- Keeps cables and hoses off the spinning bore of a hollow reducer in a wafer robot. It stands still.
- Datum: underside of the arm that holds it, on the reducer's axis, z up.
- Arm: 8 mm thick, bore Ø26 mm, with an M3 set screw pointing inward at z 4 mm.
- Spinning bore: Ø21 mm from z 9.5 to z 70 mm, at up to 2000 rpm.
- Contents: two Ø3.9 mm cables, two of Ø4 mm, two Ø4 mm hoses and one earth wire. Their upper end turns 170° each way.
- Their lower end must be held by a cable tie at z −3.5 mm, so that the twist ends there. They arrive from the front.
- ISO class 1 air, 15 to 35 °C.
- Yearly need: 300.

The liner has to fit between moving cables and a bore that spins at 2000 rpm. Its tube is Ø19 mm outside, 1 mm clear of the bore, and Ø17 mm inside. Seven strands of 4 mm pack into Ø12 mm, so they lie loosely. The tube ends at z 72, 2 mm beyond the spinning part, and its mouths are chamfered for the cables' sake. The front of the lower one, bared at z 0 where the tail is cut away, has the same 0.4 mm chamfer, since the cables arrive over it.

Acetal is smooth against cable jackets and can be turned to a 1 mm wall. At 300 a year it is turned from rod; a mould wouldn't pay.

The head is 0.08 mm larger than the arm's bore and is pressed in. Acetal relaxes with time, so the set screw also enters a groove in the head and keeps the liner from creeping out.

Below the arm, a 7 mm tail is cut away to a shallow shell, open to the front. A tie in its groove pulls the cables against the shell. Round a full tube, it would never touch them. Round a half shell, it might not grip them either: six strands of 4 mm can lie inside one, four in front of two, with 0.2 mm to spare, and the tie would then rest on the shell's edges. So the tail is cut back further, to 3 mm behind the axis. Only three strands fit inside the shell, and the tie presses on the others.

The part in CadQuery (millimetres):

```python
"""Cable liner. Stands still, and keeps cables and hoses off the reducer's spinning bore. They are tied into the shallow shell at its foot."""

import cadquery as cq

LINER_D = 19
LINER_BORE = 17
LINER_SEAT = 26
LINER_GRIP = 0.08
LINER_HEAD = 8
LINER_L = 72
LINER_GROOVE_D, LINER_GROOVE_W, LINER_TAIL_D, LINER_TAIL, LINER_TIE_D = 24, 3.2, 23, 7, 21
LINER_ARM_W = 36
LINER_SETBACK = 3  # of the tail's edges behind the axis, so that the tie meets the cables before it meets the edges


def disc(d, z0, z1):
    return cq.Workplane("XY", origin=(0, 0, z0)).circle(d / 2).extrude(z1 - z0)


LINER_GROOVES = [(LINER_GROOVE_D, LINER_HEAD / 2), (LINER_TIE_D, -LINER_TAIL / 2)]  # for the set screw, and for the cable tie

head = disc(LINER_SEAT + LINER_GRIP, 0, LINER_HEAD).faces("<Z").edges().chamfer(0.4)

liner = (
    disc(LINER_D, 0, LINER_L)
    .union(head)
    .union(disc(LINER_TAIL_D, -LINER_TAIL, 0))
    .cut(disc(LINER_BORE, -LINER_TAIL, LINER_L))
    .faces("<Z or >Z")
    .edges(cq.selectors.RadiusNthSelector(0))
    .chamfer(0.4)
)

for d, z in LINER_GROOVES:
    groove = (
        cq.Workplane("XY", origin=(0, 0, z - LINER_GROOVE_W / 2))
        .circle(LINER_ARM_W / 2)
        .circle(d / 2)
        .extrude(LINER_GROOVE_W)
    )
    liner = liner.cut(groove)

liner = liner.cut(
    cq.Workplane("XY", origin=(0, LINER_SETBACK - LINER_SEAT / 2, -LINER_TAIL / 2))
    .box(2 * LINER_SEAT, LINER_SEAT, LINER_TAIL)
)

# a 0.4 chamfer on the bore's edge that this bares at z = 0; the cone runs on into the bore
liner = liner.cut(
    cq.Workplane("XY", origin=(0, LINER_SETBACK - LINER_SEAT / 2, 0))
    .box(2 * LINER_SEAT, LINER_SEAT, LINER_TAIL)
    .intersect(cq.Solid.makeCone(LINER_BORE / 2 + 0.4, LINER_BORE / 2 - 0.6, 1))
)

result = liner
```
